Needed: 300,000 motor pinions a year for a flying toy, with a reduction of 5 to 1. Distances are from the motor's front face, along its shaft.
- Shaft: 1 mm diameter, 5 mm long, with eight fine splines 0.04 mm high from 2.2 to 4.6 mm. A 3 mm nose stands 0.5 mm out of the motor.
- Mating gear: 40 teeth, module 0.4, 20 degrees, profile shift -0.5, tip diameter 16.4 mm, on centres 9.6 mm away. Its teeth lie between 2.45 and 4.65 mm, and in flight 0.4 mm nearer to the motor.
- Motor and pinion are lowered together through a 5 mm hole.
- 30,000 rpm under load, 1.5 mN m at peak, no oiling, and quiet enough for a living room.

A 5 to 1 ratio on 40 teeth leaves eight, and so few teeth are normally undercut at the root. A profile shift of +0.5 nearly avoids that, and it matches the gear's -0.5. The tip diameter is 4.24 mm, which passes the 5 mm hole.

Nylon 6 is tough, quiet and runs dry. Injection moulding forms teeth and bore in the same half of the mould, so they stay concentric.

The bore is 0.98 mm, 0.02 mm tight between the splines, which bite into the nylon and carry the torque. Between bore and tooth root 0.77 mm of wall is left to stand that pressure. A 0.3 mm lead-in at the motor's end guides the shaft.

The pinion is 3.2 mm long and sits from 1.75 to 4.95 mm, so the gear's full width stays in mesh at both ends of its travel. At peak the teeth carry 1.5 / 1.6 = 0.9 N.

CAD program (CadQuery, mm):

```python
"""Pinion. Its origin is on the axis at the end away from the motor, 4.95 mm from the motor's front face; +z points toward the motor."""

import math
import cadquery as cq

PINION_PRESS = 0.02
LEAD_IN = 0.3
MODULE, PINION_TEETH, GEAR_TEETH, SHIFT, BACKLASH, TIP_ROOM = 0.4, 8, 40, 0.5, 0.1, 0.14
MOTOR_Y = -MODULE * (PINION_TEETH + GEAR_TEETH) / 2
PINION_W = 3.2
PINION_TIP_R = 2.12
GEAR_TIP_R = MODULE * (GEAR_TEETH / 2 + 1 - SHIFT)
PINION_ROOT_R = -MOTOR_Y - GEAR_TIP_R - TIP_ROOM
MOTOR_SHAFT_D = 1


def polar(r, azimuth):
    return r * math.cos(math.radians(azimuth)), r * math.sin(math.radians(azimuth))


def gear_outline(teeth, shift, root_r, tip_r):
    """Involute teeth of 20 degrees, one of them on +x."""
    pitch_r, pressure = MODULE * teeth / 2, math.radians(20)
    base_r = pitch_r * math.cos(pressure)
    thickness = MODULE * (math.pi / 2 + 2 * shift * math.tan(pressure)) - BACKLASH / 2

    def half_angle(r):
        angle = math.acos(min(base_r / r, 1))
        return math.degrees(thickness / (2 * pitch_r) + math.tan(pressure) - pressure - math.tan(angle) + angle)

    radii = [root_r + (tip_r - root_r) * k / 6 for k in range(7)]
    step = 360 / teeth
    outline = cq.Workplane("XY").moveTo(*polar(root_r, -half_angle(root_r)))
    for k in range(teeth):
        middle = 360 * k / teeth
        rising, falling = ([polar(r, middle + side * half_angle(r)) for r in radii] for side in (-1, 1))
        outline = (
            outline.spline(rising[1:], includeCurrent=True)
            .threePointArc(polar(tip_r, middle), falling[-1])
            .spline(falling[-2::-1], includeCurrent=True)
            .threePointArc(polar(root_r, middle + step / 2), polar(root_r, middle + step - half_angle(root_r)))
        )
    return outline.close()


bore_r = (MOTOR_SHAFT_D - PINION_PRESS) / 2
bore = (
    cq.Workplane("XZ")
    .polyline([
        (0, 0),
        (bore_r, 0),
        (bore_r, PINION_W - LEAD_IN),
        (MOTOR_SHAFT_D / 2 + 0.12, PINION_W),
        (0, PINION_W),
    ])
    .close()
    .revolve(360, (0, 0), (0, 1))
)

pinion = gear_outline(PINION_TEETH, SHIFT, PINION_ROOT_R, PINION_TIP_R).extrude(PINION_W).cut(bore)

result = pinion
```
